This is the index finger of a robotic hand: one rigid piece, folded by a cord and opened by a spring in its knuckle. Datum: the knuckle pin's middle; z along the finger, y rearward, x away from the thumb.

- Tip 80 to 100 mm from the pin, in adult proportions.
- The knuckle's tenon enters from z = 4. It is 10 mm wide, 12.5 deep and 10 long, with its rear at y = 10. Its rear corners are cut off by 2.5 mm, its front ones by 0.8.
- Fixed lugs of 4.5 mm radius stand round the pin, outside the middle 12 mm. The finger folds 80° past them.
- The 0.5 mm cord comes from y = -9.5, z = -5.4 and ends in a knot behind a 5 x 4 mm bead. It pulls up to 31 N.
- A cover strip, 42 x 11 mm, lies on the thumb side, centred at x = -10.5, y = 3, z = 6.5, turned 15° rearward and leaning 3° away from the thumb.
- Knock: 20 N near the tip, from front or side.
- One a year.

A knock bends the finger like a cantilever, so the print layers must run along it. I print it in PLA lying on its side, with the thumb side up.

It is 91 mm from pin to tip and tapers from 20 x 18 mm at the root to about 12 x 11.5 near the tip. The tenon's socket has 0.15 mm a side for glue. The root is cut to 4.8 mm radius round the lugs, which leaves 0.3 mm.

The cord's hole is 4 mm wide, 33.5 mm from the pin. The bead drops in from behind through a 5.4 mm hole and is drawn onto the shoulder between the two. That rear hole is a teardrop, because a round roof would sag in this print position. A small ramp leads the cord out toward the palm.

A flat on the thumb side seats the strip, with 0.2 mm round its outline.

CAD program (CadQuery, mm):

```python
"""Index finger."""

import math
import cadquery as cq

LEAD_IN = 0.5  # lead-in at the socket's mouth, and spare depth at its end
GLUE_GAP = 0.15  # a side, between printed pieces that are glued or pushed together
LOFT_STEP = 3
KNUCKLE = (-19.5, 133, -3)
KNUCKLE_W, TONGUE_W, LUG_PLAY = 18, 12, 0.3
LUG_R = 4.5
ROOT = 4
HEEL_BACK = 10
TONGUE_TENON = ((10, 12.5), (10, 12.5), 10)
TENON_EDGE = 2.5
SOCKET_NOSE = 1.2
FINGER_ROWS = [(ROOT, -10.5, 9.5, -5.5, 12.5, 3.2), (13, -10.5, 8.5, -5.5, 12.5, 3), (25, -10, 8, -5.5, 11.5, 2.4),
               (39, -8.5, 8, -4, 10.5, 2.3), (53, -7, 8, -5.5, 9.5, 2.3), (65, -5.5, 8, -4, 9, 2.3),
               (76, -4.5, 8.5, -5, 8, 2.2), (84, -3.5, 8.5, -4.5, 7, 2.1)]
FINGER_L = 91
ANCHOR = (2.5, 33.5)  # x and z of the cord's hole
ANCHOR_D, ANCHOR_RAMP = 4, 4.5
BEAD_SEAT, BEAD_HOLE = -1.5, 5.4  # the knotted cord draws its bead in from behind, onto this shoulder
STRIP_L = 42
STRIP_W = 11
STRIP_END = 3
STRIP_AT = (-10.5, 3, 6.5)
STRIP_TURN = 15


def blend(rows, at):
    """The sizes at a place between rows, on smooth curves that never overshoot them."""
    at = min(max(at, rows[0][0]), rows[-1][0])
    k = min(sum(row[0] <= at for row in rows), len(rows) - 1) - 1
    step = rows[k + 1][0] - rows[k][0]
    t = (at - rows[k][0]) / step

    def slope(j, i):
        p, q = ((rows[m + 1][i] - rows[m][i]) / (rows[m + 1][0] - rows[m][0]) for m in (max(j - 1, 0), min(j, len(rows) - 2)))
        return 2 * p * q / (p + q) if p * q > 0 else 0

    return [(1 - t) ** 2 * ((1 + 2 * t) * rows[k][i] + t * step * slope(k, i))
            + t * t * ((3 - 2 * t) * rows[k + 1][i] - (1 - t) * step * slope(k + 1, i)) for i in range(1, len(rows[0]))]


def spaced(start, end, step):
    count = round((end - start) / step)
    return [start + (end - start) * k / count for k in range(count + 1)]


def rim(angle, fullness):
    """A point on a unit section; angle 0 is the front."""
    u, v = math.sin(angle), -math.cos(angle)
    radius = (abs(u) ** fullness + abs(v) ** fullness) ** (-1 / fullness)
    return u * radius, v * radius


def section(z, left, right, front, back, fullness, share=1.0, count=16):
    spots = (rim(math.pi + math.tau * k / count, fullness) for k in range(count))
    points = [cq.Vector((left + right + share * u * (right - left)) / 2, (front + back + share * v * (back - front)) / 2, z) for u, v in spots]
    return cq.Wire.assembleEdges([cq.Edge.makeSpline(points, periodic=True, parameters=list(range(count + 1)))])


def limb(rows, tip):
    """A smooth body along z through its rows, closed by a dome that ends at tip."""
    sections = [section(z, *blend(rows, z)) for z in spaced(rows[0][0], rows[-1][0], LOFT_STEP)]
    z, *last = rows[-1]
    sections += [section(z + (tip - z) * math.sin(a), *last, share=math.cos(a)) for a in map(math.radians, (20, 38, 54, 68, 78, 85))]
    return cq.Workplane(obj=cq.Solid.makeLoft(sections))


def strip_place():
    """The cover strip's inner face, from the index pin: x runs up the strip and z away from the hand."""
    return (cq.Location(STRIP_AT)
            * cq.Location((0, 0, 0), (0, 1, 0), -KNUCKLE[2])
            * cq.Location((0, 0, 0), (0, 0, 1), -STRIP_TURN)
            * cq.Plane((0, 0, 0), (0, 0, 1), (-1, 0, 0)).location)


def strip(thick, grow=0.0):
    long, wide, end = STRIP_L / 2 + grow, STRIP_W / 2 + grow, STRIP_END / 2 + grow
    return (
        cq.Workplane("XY")
        .moveTo(-long, -end)
        .threePointArc((0, -wide), (long, -end))
        .lineTo(long, end)
        .threePointArc((0, wide), (-long, end))
        .close()
        .extrude(thick)
        .edges("|Z")
        .fillet(1)
    )


def tenon_size(tenon, z, grow=0.0):
    """Its width and depth, so far from its root."""
    root, tip, long = tenon
    return [a + (b - a) * z / long + grow for a, b in zip(root, tip)]


def socket(tenon, rear_gap):
    """Room for a knuckle's tenon, over a face at z = 0."""
    mouths = []
    for z, flare in ((-LEAD_IN, 2 * LEAD_IN), (LEAD_IN, 0), (tenon[2] + LEAD_IN, 0)):
        width, depth = tenon_size(tenon, z, 2 * GLUE_GAP + flare)
        mouth = (
            cq.Sketch()
            .push([(0, HEEL_BACK + rear_gap + flare / 2 - depth / 2)])
            .rect(width, depth)
            .reset()
            .vertices(">Y")
            .fillet(TENON_EDGE + flare / 2)
            .reset()
            .vertices("<Y")
            .fillet(SOCKET_NOSE + flare / 2)
            .reset()
        )
        mouths.append(mouth.moved(cq.Location((0, 0, z))))
    return cq.Workplane("XY").placeSketch(*mouths).loft(ruled=True)


x, z = ANCHOR
front = blend(FINGER_ROWS, z)[2]

part = limb(FINGER_ROWS, FINGER_L).cut(socket(TONGUE_TENON, GLUE_GAP).translate((0, 0, ROOT)))

for side in (-1, 1):  # clears the fork's lugs
    part = part.cut(
        cq.Workplane("YZ", origin=(side * TONGUE_W / 2, 0, 0)).circle(LUG_R + LUG_PLAY).extrude(side * KNUCKLE_W)
    )

# the cord's hole
seat = cq.Workplane("XZ", origin=(x, BEAD_SEAT, z))
part = part.cut(seat.circle(ANCHOR_D / 2).extrude(15))

# the bead's way in: a teardrop, which prints lying down
r = BEAD_HOLE / 2
c = r / math.sqrt(2)
teardrop = (
    cq.Workplane("XZ", origin=(x, BEAD_SEAT, z))
    .moveTo(-2 * c, 0)
    .lineTo(-c, c)
    .threePointArc((r, 0), (-c, -c))
    .close()
    .extrude(-15)
)
part = part.cut(teardrop)

# ramp that leads the cord out
ramp = cq.Solid.makeCone(
    ANCHOR_D / 2 - 0.2, 1.2, 1.5 * ANCHOR_RAMP,
    pnt=cq.Vector(x, front + 1.2, z), dir=cq.Vector(0, -2.2, -ANCHOR_RAMP),
)
part = part.cut(cq.Workplane(obj=ramp))

# seat of the cover strip
part = part.cut(cq.Workplane(obj=strip(4, 0.2).val().moved(strip_place())))

result = part
```
